- Ends a robot's upper arm and holds the elbow drive. Datum: elbow axis, middle of the joint.
- Arm tube: square to the elbow axis and 25 mm beside it; its end is 81 mm away. It is 60 mm outside, with a 52 mm socket 21.5 mm deep and eight radial M3 screws 5 mm from the end.
- Drive: 80 mm body, output face 60 mm from the middle, front shoulder 6 mm behind that; eight M4 threads on a 71 mm circle, a 3 mm pin on a 62 mm circle. It goes in from the back.
- Back cover: 83 mm across, skirt 8.5 mm deep, five radial M2.5 screws.
- The forearm's cheeks turn past both sides, at least 59.5 mm from the middle, 157° forward and 65° back. The bridge that joins them, set 20° back from the forearm's line, passes 56 mm from the axis.
- The drive's lead comes from the tube with a plug that passes a 20 mm wide opening and is pushed in last. A rubber grommet on the housing's 2.5 mm back wall, squeezed by the cover, then shuts the lead's 10 mm way out.
- Load: 80 N m about the axis and 67 N.
- 300 yearly; no tool above €8,000.

Two tubular shapes cross here, with a wire way between them, so I cast the housing hollow in A356 by the investment process. Its wax tool suits the cost limit. The drive's seats are bored in line.

The barrel is 87 mm across, which leaves 3.5 mm of wall round the 80 mm seat, and 117 mm wide, at least 1 mm inside each cheek. The front wall that carries the drive is 4.5 mm thick.

Because the tube lies 25 mm off the axis, a rounded lobe with 2.5 mm walls joins it to the barrel and gives the harness room. A 10 mm blend eases the corner at the neck. Past the axis the tube's line ends in a slant; its corner lies 55.2 mm from the axis, so the forearm's bridge clears it by 0.8 mm.

The neck ends in a spigot of 51.9 mm with a 44 mm bore. Its modulus at the screw holes is about 5,600 mm³: (80,000 + 67 × 86) / 5,600 = 15 MPa.

The rear ring has a 20 mm notch for the plug. A 10 mm channel lets the lead hang out while the drive slides in.

The model, in build123d:

```python
"""Elbow housing."""

from dataclasses import dataclass, replace
from functools import cache
from math import atan2, cos, degrees, hypot, radians, sin
from build123d import *

HEAD_LENGTH = 81  # from the tube's end to J3, the elbow joint
ELBOW_OFFSET = 25  # J3 lies this far beside the axes of both tubes
WALL = 2.5  # of the hollow castings
SIDE_GAP = 1.5  # between a housing and its cheeks
TUBE_D = 60
SPIGOT_D = 52
SPIGOT_BORE = 44
SPIGOT_LENGTH = 21
TUBE_SCREW_AT = 5
LOBE_AT, LOBE_R, LOBE_EDGE, STUB_END = (-30, 17), 37.5, 5, 5
LOBE_BLEND = 10
NOTCH_WIDTH, LEAD_WAY, LEAD_WAY_R = 20, 10, 44  # in the elbow housing, for the plug of J3 and for its lead
BOARD = 1.6
SLEEVE_WALL = 0.3  # of the braid round the harness in a joint
BEARING_FIT = 0.01
TUBE_BOND = 0.1
PIN_FIT, PIN_SLOT = 0.02, 0.6  # a pin clocks in a radial slot this much wider and longer, so that it does not fight the pilot
FRICTION_SHIM = 0.13
GAP_SHIM = 0.5
PITCH = {2: 0.4, 2.5: 0.45, 3: 0.5, 4: 0.7, 5: 0.8, 8: 0.5, 20: 1}  # 8 and 20: the connectors' fine threads
CLEAR = {2: 2.4, 2.5: 2.9, 3: 3.4, 4: 4.5, 5: 5.5, 8: 9}
BUTTON_HEAD = {2.5: (4.7, 1.4), 3: (5.7, 1.65), 4: (7.6, 2.2)}  # ISO 7380
SUNK_HEAD = 2.24  # ISO 10642, times the thread
DRILL_POINT = 0.182  # height of a 140 degree point, times the diameter


@dataclass
class Actuator:
    """One size of joint drive."""

    name: str
    d: float
    bore: float
    tube_d: float
    nose: float  # the output stands this far before the front cap
    output_d: float
    recess_d: float
    seal: tuple  # outside, width
    cross: tuple  # crossed roller bearing: bore, outside, width
    lip: float  # how far the front cap reaches over it
    clamp: float  # from it to the flexspline
    pitch_d: float  # of the reducer's teeth
    spline: tuple  # circular spline: outside, width
    cup: tuple  # flexspline: length up to its teeth, boss diameter, boss thickness
    v_ring: tuple  # section, fitted width
    rim: float  # of the mid plate
    ball: tuple  # rotor bearings: bore, outside, width
    tail_ball: tuple  # the cable tube's rear bearing, likewise
    hub_d: float  # of the hub that carries brake disc and encoder ring
    motor: tuple  # stator's outside, air gap's diameter, stack, end windings
    case_d: float
    brake: tuple  # diameter, length, its disc's diameter
    brake_ohms: float
    lead: tuple  # the way of the motor's leads, outside the brake's coil and disc room: radius, hole
    board: tuple  # diameter, hole, radius and size of the holes for the motor's leads
    inlet_angle: float  # where the harness passes the board's rim
    posts: tuple  # thread, circle, length
    outlet: tuple  # of the outgoing harness: its bend out of the tube, radius and span of its tie, radius of its solder pads
    sleeve: tuple  # round that harness: its inside where it lies flat
    plug: tuple  # in the output: how far it stands out; length, width and height of its spout; amperes
    pin: tuple  # through housing, front cap and gear case: diameter, length, angle
    dowel: tuple  # diameter, length, depth; it is weakly glued, and stands out of a fork's cheek so that it can be pulled
    output_screws: tuple  # these five: thread, length, circle, number
    cup_screws: tuple
    bolts: tuple
    case_screws: tuple
    mount_screws: tuple

    def __post_init__(self):
        self.z_cross = self.nose + self.seal[1] + (1.5 if self.d > 60 else 1)
        self.z_cap = self.z_cross + self.lip
        self.z_clamp = self.z_cross + self.cross[2]
        self.z_hub = self.z_clamp - 2 - FRICTION_SHIM
        self.z_cup = self.z_clamp + self.clamp
        self.z_spline = self.z_cup + self.cup[0]
        self.z_wave = self.z_spline + 0.3
        self.z_plate = self.z_spline + self.spline[1]
        self.z_front = self.z_plate + 2
        self.z_case = self.z_plate + self.rim
        self.z_stack = self.z_front + self.ball[2] + 1
        self.z_stack_end = self.z_stack + self.motor[2]
        self.z_rear = self.z_stack_end + 1.5
        self.z_wall = self.z_stack_end + self.motor[3] + 1
        self.z_back = self.z_rear + self.ball[2] + 2
        self.z_post = self.z_back + 2
        self.z_board = self.z_post + self.posts[2]
        self.z_tail = self.z_board - 4.5
        self.z_ball = self.z_tail - self.tail_ball[2]
        self.z_end = self.z_ball - 1.1 - GAP_SHIM
        self.z_seat = self.z_back + 1  # where the hub begins
        self.z_flats = self.z_post + 2.5
        self.z_outlet = self.z_board + BOARD + SLEEVE_WALL + self.sleeve[1] / 2
        self.z_bolt = self.z_case - 0.8 - self.bolts[1]
        self.shoulder_d = self.cross[0] + 6
        self.gear_room = round(self.pitch_d + 2, 1)  # round the flexspline's teeth, on both sides of the circular spline
        self.shaft_bore = self.tube_d + 1
        self.nose_d = self.ball[0] - 1  # of the rotor shaft, under the wave generator
        self.flats = self.hub_d - 2  # of the hub, under the brake disc
        self.hub_pin = 2, round((self.hub_d - self.shaft_bore) / 2 - 0.5)  # it drives the hub from a slot in the shaft's end
        self.rotor_bore = self.ball[0] + 2
        self.wall = self.nose - SIDE_GAP  # of the housing that it is screwed to
        self.track_d = self.board[1] + 2  # the encoders' rings lie outside this circle
        self.head_r = self.track_d / 2 + 4.5


MEDIUM = Actuator(
    "Medium", d=80, bore=14, tube_d=16, nose=6, output_d=45, recess_d=22, seal=(52, 4), cross=(30, 55, 10), lip=4, clamp=2,
    pitch_d=50.8, spline=(70, 7.5), cup=(21.5, 32, 4), v_ring=(3, 4.5), rim=6, ball=(20, 32, 7), tail_ball=(16, 22, 4), hub_d=30,
    motor=(60, 43, 15, 4), case_d=63, brake=(54, 10, 46), brake_ohms=120, lead=(27, 4), board=(72, 17, 29, 1.45), inlet_angle=-55, posts=(3, 56, 15),
    outlet=(8.5, 13, 8.5, 19), sleeve=(5.2, 2.4),
    plug=(13.5, 12, 6.5, 4.6, 7), pin=(3, 18, 11.25), dowel=(4, 16, 6), output_screws=(4, 12, 37, 8), cup_screws=(3, 14, 24, 8), bolts=(3, 45, 62, 8),
    case_screws=(2.5, 8, 75, 4), mount_screws=(4, 10, 71, 8))


@dataclass
class Fork:
    """A forked link: x runs from the joint toward the bridge, z along the joint."""

    name: str
    drive: Actuator
    r: float
    length: float
    half: float  # half its height at the far end
    gap: float  # middle to the inside of a cheek
    cheek: float
    corner: float  # where the cheeks turn into the bridge
    edge: float
    bridge: tuple  # its inside: where it lies in the middle, and at the edges
    cap: tuple  # radius, length, half its height at the far end, corner radius
    ribs: tuple  # radii of the ribbed ring
    floor: float  # under the drive cheek's cap
    idler: tuple  # bearing: bore, outside, width
    stub: tuple  # length, screw thread, screw length, circle, pilot
    cover_d: float
    cover_step: float  # degrees between the cover's screws
    feed: float  # the side from which the harness comes

    def __post_init__(self):
        self.outside = self.gap + self.cheek
        self.grip = self.floor - 0.5
        self.side = self.gap - SIDE_GAP  # half the width of the housing between the cheeks
        self.cover_face = self.gap - 0.6
        self.z_idler = self.gap + 1.5
        self.idler_seat = self.idler[1] - BEARING_FIT * (2 if self.idler[1] > 30 else 1)
        self.z_back = self.gap + self.side  # of the housing, from the actuator's output face
        self.z_rebate = self.z_back - SKIRT_LENGTH
        self.seat = Pos(0, 0, self.gap) * Rot(180, 0, 0)  # of the actuator
        self.case = self.seat * Rot(0, 0, self.feed - self.drive.inlet_angle)


SKIRT_LENGTH = 8.5
COVER_SCREW = (2.5, 5, 5)
ELBOW = Fork("Elbow", MEDIUM, r=43.5, length=82, half=37.5, gap=60, cheek=16, corner=34, edge=6, bridge=(56, 58), cap=(34, 41, 31.5, 7),
             ribs=(21, 31.5), floor=6, idler=(25, 37, 7), stub=(11, 3, 16, 17, 10), cover_d=83, cover_step=54, feed=-150)
LOW, HIGH = (Align.CENTER, Align.CENTER, Align.MIN), (Align.CENTER, Align.CENTER, Align.MAX)
ALONG_X = Rot(0, 90, 0)
HEAD_NECK = Pos(0, ELBOW_OFFSET, 0) * Rot(0, 0, 180)  # the upper arm's axis in the elbow housing


@dataclass
class Holes:
    """Like holes. Each place lies on the face, its z pointing out of the metal; a tapped hole's d is its thread."""

    places: list
    d: float
    depth: float
    kind: str = "drilled"  # or tapped, reamed
    blind: bool = False
    counterbore: tuple = None  # diameter, depth
    countersink: float = 0
    long: float = 0  # a milled slot is this much longer than wide, along the place's x

    @property
    def drill(self):
        if self.kind == "reamed":
            return round(self.d - (0.1 if self.d < 3 else 0.2), 1)
        return round(self.d - (self.kind == "tapped" and PITCH[self.d]), 2)

    @property
    def drill_depth(self):
        return self.depth + self.blind * {"drilled": 0, "tapped": 2 * PITCH.get(self.d, 0), "reamed": 0.7}[self.kind]

    @property
    def seats(self):
        """Where the screws' heads bear."""
        return [place * Pos(0, 0, -self.counterbore[1] if self.counterbore else 0) for place in self.places]

    def at(self, frame):
        return replace(self, places=[frame * place for place in self.places])


def ring(circle, number, z, start=0, down=False):
    """Places on a bolt circle."""
    return [Rot(0, 0, start + k * 360 / number) * Pos(circle / 2, 0, z) * Rot(180 * down, 0, 0) for k in range(number)]


def radial(d, number, z, start=0):
    """Places round a cylinder, looking outward."""
    return [Rot(0, 0, start + k * 360 / number) * Pos(d / 2, 0, z) * ALONG_X for k in range(number)]


def sunk(places, thread, depth):
    return Holes(places, CLEAR[thread], depth, countersink=round(SUNK_HEAD * thread + 0.1, 1))


def pin_slot(places, d, depth, blind=False, long=PIN_SLOT):
    return Holes(places, d + PIN_FIT, depth, blind=blind, long=long)


def outline(*corners):
    """Half the section of a round piece, from corners (diameter, z) or (diameter, z, chamfer)."""
    with BuildSketch(Plane.XZ) as section:
        with BuildLine():
            Polyline(*[(d / 2, z) for d, z, *_ in corners], close=True)
        make_face()
        for d, z, *edge in corners:
            if any(edge):
                chamfer(section.vertices().sort_by_distance((d / 2, z, 0))[0], edge[0])
    return section.sketch


def turned(*corners):
    with BuildPart() as piece:
        revolve(outline(*corners), Axis.Z)
    return piece.part


def hole_shape(h):
    side = [(h.d, 0.5), (h.d, -h.depth)]
    if h.counterbore:
        side[:1] = [(h.counterbore[0], 0.5), (h.counterbore[0], -h.counterbore[1]), (h.d, -h.counterbore[1])]
    if h.countersink:
        side[:1] = [(h.countersink, 0.5), (h.countersink, 0), (h.d, (h.d - h.countersink) / 2)]
    if h.drill_depth > h.depth:
        side += [(h.drill, -h.depth), (h.drill, -h.drill_depth)]
    return turned((0, 0.5), *side, (0, -h.drill_depth - h.blind * DRILL_POINT * h.drill))


def slot_shape(h):
    with BuildPart() as slot:
        with BuildSketch(Plane.XY.offset(0.5)):
            SlotCenterToCenter(h.long, h.d)
        extrude(amount=-h.depth - 0.5)
    return slot.part


def drill(*patterns):
    """Cuts hole patterns from the part that is being built."""
    for h in patterns:
        tool = slot_shape(h) if h.long else hole_shape(h)
        with Locations(*h.places):
            add(tool, mode=Mode.SUBTRACT)


def seam(part, first, second):
    """The edges of a part along which two of its bodies meet."""
    skins = first.shell(), second.shell()
    return [e for e in part.edges() if all(skin.distance_to(e @ t) < 1e-3 for skin in skins for t in (0.3, 0.7))]


def mount_places(a, z):
    _, _, circle, number = a.mount_screws
    return ring(circle, number, z, 45, True)


def pin_place(a, z):
    """The case's pin. An actuator's zero is set on the bench between it and the output's dowel."""
    return ring(a.bolts[2], 1, z, a.pin[2], True)


def mount_holes(a, frame=Location(), face=SIDE_GAP):
    """The screws' holes and the pin's slot in the wall that carries an actuator, whose case has this frame."""
    thread = a.mount_screws[0]
    wide, high = BUTTON_HEAD[thread]
    screws = Holes(mount_places(a, face), CLEAR[thread], a.nose - face, counterbore=(round(wide + 0.5), SIDE_GAP - face + high + 0.1))
    return [screws.at(frame), pin_slot(pin_place(a, face), a.pin[0], a.nose - face).at(frame)]


def seat_room(a, depth, inside, stock):
    """The room that an actuator takes in its housing, from the output's opening through the seat to this depth, in the actuator's frame."""
    throat, seat, ramp = a.output_d + 3, a.d - 2 * stock, a.z_cap - 2
    return [(0, -10), (throat, -10), (throat, a.nose + stock), (seat, a.nose + stock, stock), (seat, ramp - stock),
            (inside, ramp + (inside - a.d) / 2), (inside, depth)]


def joint_room(f, stock, inside):
    """The same in a forked joint, with the rebate for the idler cover."""
    rebate, back, wide = f.z_rebate + stock, 2 * f.gap + 10, f.cover_d - 2 * stock
    return f.seat * turned(*seat_room(f.drive, rebate, inside, stock), *[(wide, rebate)] * (abs(wide - inside) > 0.01), (wide, back), (0, back))


def cover_screw_places(f, d):
    """Round the idler cover's skirt, away from the harness, in the frame of the actuator's case."""
    return [radial(d, 1, f.z_back - COVER_SCREW[2], f.drive.inlet_angle + 180 + k * f.cover_step)[0] for k in range(-2, 3)]


def cover_screw_holes(f):
    skin = 2 * f.r - 0.3
    return sunk(cover_screw_places(f, skin), COVER_SCREW[0], (skin - f.cover_d) / 2 + 0.1)


def joint_holes(f):
    """What every forked joint's housing has: mount screws, the pin's slot, the cover's screws."""
    return [*mount_holes(f.drive, f.case), cover_screw_holes(f).at(f.case)]


def neck_end(length, stock):
    """Corners of a neck that ends at this length in a spigot, which is bonded into the tube with epoxy."""
    spigot, end = SPIGOT_D - TUBE_BOND + 2 * stock, length + SPIGOT_LENGTH + stock
    return [(TUBE_D, length + stock, 0.4), (spigot, length + stock, stock), (spigot, end, 0.5), (0, end)]


def neck_room(start, length):
    inside, end = TUBE_D - 2 * WALL, length + SPIGOT_LENGTH + 15
    return turned((0, start), (inside, start), (inside, length - 9), (SPIGOT_BORE, length - 3), (SPIGOT_BORE, end), (0, end))


def spigot_holes(length, frame=Location()):  # for the tube's radial screws
    return Holes(radial(SPIGOT_D, 8, length + TUBE_SCREW_AT), 3, (SPIGOT_D - SPIGOT_BORE) / 2 + 0.1, "tapped").at(frame * ALONG_X)


def elbow_housing_holes():
    return [*joint_holes(ELBOW), spigot_holes(HEAD_LENGTH, HEAD_NECK)]


def lobe(inset):
    """The bulge between the tube and J3, which the harness runs through."""
    with BuildPart() as bulge:
        with BuildSketch():
            with Locations((LOBE_AT[0] / 2, LOBE_AT[1] / 2)):
                SlotCenterToCenter(hypot(*LOBE_AT), 2 * (LOBE_R - inset), rotation=degrees(atan2(LOBE_AT[1], LOBE_AT[0])))
        extrude(amount=ELBOW.side - inset, both=True)
        fillet(bulge.edges().filter_by(Plane.XY), LOBE_EDGE - inset)
    return bulge.part


def head_stub(inset, corners):
    """The tube's line runs on past J3, and ends in a slant."""
    with BuildPart() as stub:
        add(HEAD_NECK * ALONG_X * corners)
        split(bisect_by=Plane((STUB_END - 1.2 * inset, ELBOW_OFFSET + TUBE_D / 2, 0), z_dir=(-cos(radians(30)), -sin(radians(30)), 0)))
    return stub.part


@cache
def elbow_housing_body(stock=0):
    stub = head_stub(0, turned((0, -25), (TUBE_D, -25), *neck_end(HEAD_LENGTH, stock)))
    with BuildPart() as body:
        add(stub)
        add(lobe(0))
        fillet([e for e in seam(body.part, stub, lobe(0)) if (e @ 0.5).X < LOBE_AT[0]], LOBE_BLEND)
        add(turned((0, -ELBOW.side), (2 * ELBOW.r, -ELBOW.side, 0.5), (2 * ELBOW.r, ELBOW.side, 1.5), (0, ELBOW.side)))
    return body.part


@cache
def elbow_housing_room(stock=0):
    with BuildPart() as room:
        add(lobe(WALL))
        add(head_stub(WALL, neck_room(-25, HEAD_LENGTH)))
        with Locations(ELBOW.seat):  # rings that carry the actuator and the idler cover
            Cylinder(ELBOW.r, MEDIUM.z_cap - 1, align=LOW, mode=Mode.SUBTRACT)
            with Locations((0, 0, ELBOW.z_rebate - 2)):
                Cylinder(ELBOW.r + 0.5, SKIRT_LENGTH + 5, align=LOW, mode=Mode.SUBTRACT)
        add(joint_room(ELBOW, stock, MEDIUM.d + 1.5))
        with Locations(elbow_lead_way()):
            with Locations((0, 0, -WALL)):  # the ring is notched, so that the plug passes from the lobe over the board's rim
                Box(NOTCH_WIDTH, NOTCH_WIDTH, SKIRT_LENGTH + 1, align=HIGH)
            Box(NOTCH_WIDTH, LEAD_WAY, 2 * SKIRT_LENGTH, align=(Align.MAX, Align.CENTER, Align.CENTER))  # the lead hangs out here while J3 is pushed in past it
    return room.part


def elbow_lead_way():
    """The floor of the channel in the elbow housing's back; x points to the lobe."""
    return ELBOW.case * ring(2 * LEAD_WAY_R, 1, ELBOW.z_back, MEDIUM.inlet_angle)[0]


with BuildPart() as housing:
    add(elbow_housing_body())
    add(elbow_housing_room(), mode=Mode.SUBTRACT)
    drill(*elbow_housing_holes())

result = housing.part
```
